A robot's gearmotor shaft must drive a standard model-car wheel. This part joins the two. Distances run outward from the gearmotor's face.

- Shaft: 5.96 mm in diameter, ending at 12 mm. A flat over its last 7 mm leaves 5.4 mm.
- A retaining clip 11 mm across turns with the shaft and reaches out to 3.8 mm.
- Wheel: hexagon socket 12.2 mm across flats, from 13.5 mm to its floor at 18.5 mm. The wheel seats on this floor.
- An M4 × 8 screw with a 0.8 mm washer clamps the wheel through its 2 mm hub floor.
- Torque up to 0.44 N m, both ways. The part must come off the shaft with a hand tool.
- Annual need: 5,000.

Bar stock already has the wheel's hexagon, so the part is sawn from 12 mm hexagon brass and turned from both ends. C360 cuts and taps cleanly.

It is 14 mm long and runs from 4.5 to 18.5 mm, which clears the clip by 0.7 mm. The outer 6 mm stay hexagonal and fill the 5 mm socket over its full depth. The rest is turned to an 11.8 mm neck.

A 6 mm bore, 8 mm deep, takes 7.5 mm of shaft and leaves 0.5 mm at its end, so the shaft never bottoms. The other 6 mm are threaded M4, and the wheel screw enters 5.2 mm of them. An M3 cross hole 3.8 mm from the neck's end puts a set screw on the shaft's flat. Both ends are chamfered.

The model, in OpenSCAD:

```openscad
// Coupler. z = 0 is the neck's end, 4.5 mm out from the gearmotor's face; z points outward.

$fn = 96;
eps = 0.01;

HEX_AF = 12;
COUPLER_L = 14;
COUPLER_D = 11.8;
COUPLER_HEX_L = 6;
COUPLER_BORE_L = 8;
COUPLER_SCREW_Z = 3.8;
SHAFT_D = 6;

// A solid of revolution about z, from [radius, z] points.
module turned(points) {
    rotate_extrude() polygon(points);
}

function coupler_profile() =
    let (corner = HEX_AF / 2 + 1, neck = COUPLER_L - COUPLER_HEX_L)
    [
        [COUPLER_D / 2 - 0.4, 0],
        [COUPLER_D / 2, 0.4],
        [COUPLER_D / 2, neck],
        [corner, neck],
        [corner, COUPLER_L - 0.7],
        [HEX_AF / 2 - 0.2, COUPLER_L]
    ];

module coupler() {
    difference() {
        intersection() {
            cylinder(r = HEX_AF / 2 / cos(30), h = COUPLER_L, $fn = 6);
            turned(concat([[0, 0]], coupler_profile(), [[0, COUPLER_L]]));
        }

        // bore and M4
        turned([
            [0, -eps],
            [SHAFT_D / 2 + 0.3, -eps],
            [SHAFT_D / 2 + 0.3, 0],
            [SHAFT_D / 2, 0.3],
            [SHAFT_D / 2, COUPLER_BORE_L],
            [4 / 2, COUPLER_BORE_L],
            [4 / 2, COUPLER_L + eps],
            [0, COUPLER_L + eps]
        ]);

        // M3
        translate([0, 0, COUPLER_SCREW_Z])
            rotate([-90, 0, 0])
                cylinder(d = 3, h = COUPLER_D);
    }
}

coupler();
```
